Between a robot wrist's tilting drive and the head above it, one side link passes on the whole torque, up to 13,000 N m for a moment; 25 are needed a year. With the drive's axis as origin and z up, the reducer's output (170 mm diameter, 110 mm spigot) offers twelve M12 threads on a 144 mm circle, and the head, flush with it, has M16 threads at (±34, 146) and (±24, 204) and two hardened 20 mm pins at (±50, 175) that stand out by 20 mm. A 106 mm brake must be fitted to the reducer from outside, a 5 mm cable crosses at z = 150, its plug connector screws to the outside with M4 at (±28, 108), and a cable cover screws to the outside with M4 at (±90, 0) and (±62, 110).

Reducer and head are flush, so a flat plate joins them. Its outline is two arcs, 102 and 70 mm in radius and 162 mm apart, with straight sides. The lower arc leaves metal for the cover's screws outside the reducer's 170 mm.

The pins take the torque as a couple: 13,000 / 0.1 = 130 kN each. Over 20 x 20 mm that is 325 MPa, just under the yield of S355, with the screws' friction in reserve. The plate is 25 mm thick, so the pins stay below its surface. At the lower M16 holes it is about 149 mm wide, and bending reaches some 170 MPa.

It is flame-cut from 30 mm plate and faced on the inner side, because reducer and head need one true plane.

The 110 mm bore centres it on the spigot and lets the brake through. A 24 mm hole passes the cable. The pin holes are reamed together with the head, so that both pins bear.

The part in CadQuery (millimetres):

```python
"""Pitch cheek."""

import math
import cadquery as cq

PITCH = {3: 0.5, 4: 0.7, 5: 0.8, 6: 1, 8: 1.25, 10: 1.5, 12: 1.75, 16: 2, 20: 2.5}
CLEARANCE = {3: 3.4, 4: 4.5, 5: 5.5, 6: 6.6, 8: 9, 10: 11, 12: 13.5, 16: 17.5, 20: 22}
LEAD = 0.5  # lead-in chamfers
REDUCER_FACE = 84
REDUCER_SPIGOT = 110
OUTPUT_BOLTS, OUTPUT_CIRCLE, OUTPUT_START = 12, 144, 15
CONNECTOR = (40, 24, 28)
CONNECTOR_Z = 108
EAR = (8, 3)
PITCH_FACE = 84
TRANSFER = 150
DROP_R = (102, 70)
DROP_LENGTH = 162
DROP_T = 25
DROP_BOLTS, DROP_DOWELS, DROP_CAP_SCREWS = [(34, 146), (24, 204)], [(50, 175)], [(90, 0), (62, 110)]
DROP_Y = PITCH_FACE + REDUCER_FACE


def pear(workplane, r1, r2, length):
    """Two circles, the second at length along y, and their common tangents."""
    sin = (r1 - r2) / length
    cos = math.sqrt(1 - sin * sin)
    return (
        workplane.moveTo(-r1 * cos, r1 * sin)
        .threePointArc((0, -r1), (r1 * cos, r1 * sin))
        .lineTo(r2 * cos, length + r2 * sin)
        .threePointArc((0, length + r2), (-r2 * cos, length + r2 * sin))
        .close()
    )


def both(points):
    """The points, and their mirror images in the first coordinate."""
    return [*points, *[(-x, y) for x, y in points[::-1]]]


def tap_cutter(m, depth):
    """A tapped hole going down from the origin along -y, with its pilot drill."""
    d = round(m - PITCH[m] + 0.01, 1)
    deep = depth + 2 * PITCH[m]
    return (
        cq.Workplane("XY")
        .polyline([
            (0, 1), (0, -deep - 0.3 * d), (d / 2, -deep),
            (d / 2, -depth), (m / 2, -depth), (m / 2, 1),
        ])
        .close()
        .revolve(360, (0, 0, 0), (0, 1, 0))
    )


# plate, with the reducer's spigot bore
cheek = (
    pear(cq.Workplane("XZ", origin=(0, DROP_Y, 0)), *DROP_R, DROP_LENGTH)
    .extrude(-DROP_T)
    .pushPoints([(0, 0)])
    .hole(REDUCER_SPIGOT)
    .faces("<Y")
    .edges(cq.selectors.RadiusNthSelector(0))
    .chamfer(LEAD)
)

# through holes: reducer, head, dowels, lead
cheek = (
    cheek.polarArray(OUTPUT_CIRCLE / 2, OUTPUT_START, 360, OUTPUT_BOLTS)
    .hole(CLEARANCE[12])
    .pushPoints(both(DROP_BOLTS))
    .hole(CLEARANCE[16])
    .pushPoints(both(DROP_DOWELS))
    .hole(20)
    .pushPoints([(0, TRANSFER)])
    .hole(24)
)

# tapped holes in the outer face: connector, cap
connector_screws = [(CONNECTOR[0] / 2 + EAR[0], CONNECTOR_Z)]
tap = tap_cutter(4, 10)
for x, z in both(connector_screws + DROP_CAP_SCREWS):
    cheek = cheek.cut(tap.translate((x, DROP_Y + DROP_T, z)))

result = cheek
```
